While the user pulls up a floor pump's handle, one foot must hold the pump down. This part gives the foot its hold and folds away afterwards.
- Datum: the pivot axis, which crosses the barrel's axis 6.5 mm above the floor.
- Two 3.7 mm holes in the plastic base face outward along it; their flared mouths are 36 mm apart, their bottoms 17.2 mm.
- The base reaches 19 mm forward, 28 mm wide. A 36 mm ring surrounds the barrel 16.5 to 21 mm above datum.
- Folded, it lies against the 32 mm barrel and stays there.
- The shoe needs a hold 70 to 100 mm forward. It presses on whatever lies flat under it while the pump is pulled up with 100 N.
- Damp shed; fitted without tools; 200,000 a year.

One bent wire does the whole job. Each leg takes 50 N at up to 88 mm from the foot, 4,400 N·mm. In 3.5 mm wire that is about 1,050 MPa, so it has to be spring steel; mild steel would stay bent. It is formed on a wire bender with a single 7 mm radius, from spring wire that is bought zinc-coated. Electroplating it afterwards could make steel this strong brittle with hydrogen, and it might snap under the foot. The cut ends stay bare, but they sit inside the holes.

The legs are 45 mm apart, which clears the ring round the barrel by nearly 3 mm a side. Their ends turn inward and reach 8 mm into the holes; the legs are sprung apart to fit them. The legs run level past the base's nose, then drop 4.75 mm between 20 and 44 mm forward, so the rest lies on the floor and the shoe's weight doesn't bear on the pivots.

It folds 81.5 degrees until the tread meets the barrel. The corners are overbent, so the legs press on the holes' mouths, and that friction keeps it up.

The model, in OpenSCAD:

```openscad
// Stirrup.

$fn = 96;

WIRE_D = 3.5;
WIRE_BEND = 7;
STIRRUP_L = 88;
STIRRUP_W = 45;
JOGGLE = [20, 44];
PIVOT_Z = 6.5;
PIVOT_L = 12.5;

function unit(v) = v / norm(v);

// The wire's corners, from one pivot end round the tread to the other.
function stirrup_corners() =
    let (
        y = STIRRUP_W / 2,
        floor_z = WIRE_D / 2 - PIVOT_Z,
        leg = [
            [0, y - PIVOT_L, 0],
            [0, y, 0],
            [JOGGLE[0], y, 0],
            [JOGGLE[1], y, floor_z],
            [STIRRUP_L, y, floor_z]
        ]
    )
    concat(leg, [for (i = [len(leg) - 1:-1:0]) [leg[i].x, -leg[i].y, leg[i].z]]);

// Stations [point, direction] along the bend of radius r at corner b.
function bend(a, b, c, r) =
    let (
        u = unit(b - a),
        v = unit(c - b),
        turn = acos(u * v),
        inward = unit(v - u * (u * v)),
        start = b - u * r * tan(turn / 2),
        steps = ceil(turn * $fn / 360)
    )
    [for (i = [0:steps])
        let (t = turn * i / steps)
        [start + r * (sin(t) * u + (1 - cos(t)) * inward),
         cos(t) * u + sin(t) * inward]];

// Stations along the whole polyline, with every inner corner bent.
function wire_path(p, r) =
    let (n = len(p))
    concat(
        [[p[0], unit(p[1] - p[0])]],
        [for (i = [1:n - 2]) each bend(p[i - 1], p[i], p[i + 1], r)],
        [[p[n - 1], unit(p[n - 1] - p[n - 2])]]
    );

// Circle of diameter d, square to the wire; the wire never runs vertically.
function ring(station, d) =
    let (
        side = unit(cross([0, 0, 1], station[1])),
        up = cross(station[1], side)
    )
    [for (i = [0:$fn - 1])
        let (a = 360 * i / $fn)
        station[0] + d / 2 * (cos(a) * side + sin(a) * up)];

module wire(path, d) {
    n = $fn;
    last = len(path) - 1;

    polyhedron(
        points = [for (station = path) each ring(station, d)],
        faces = concat(
            [[for (j = [0:n - 1]) j]],
            [for (i = [0:last - 1], j = [0:n - 1])
                let (k = (j + 1) % n)
                [i * n + j, (i + 1) * n + j, (i + 1) * n + k, i * n + k]],
            [[for (j = [n - 1:-1:0]) last * n + j]]
        ),
        convexity = 4
    );
}

module stirrup() {
    wire(wire_path(stirrup_corners(), WIRE_BEND), WIRE_D);
}

stirrup();
```
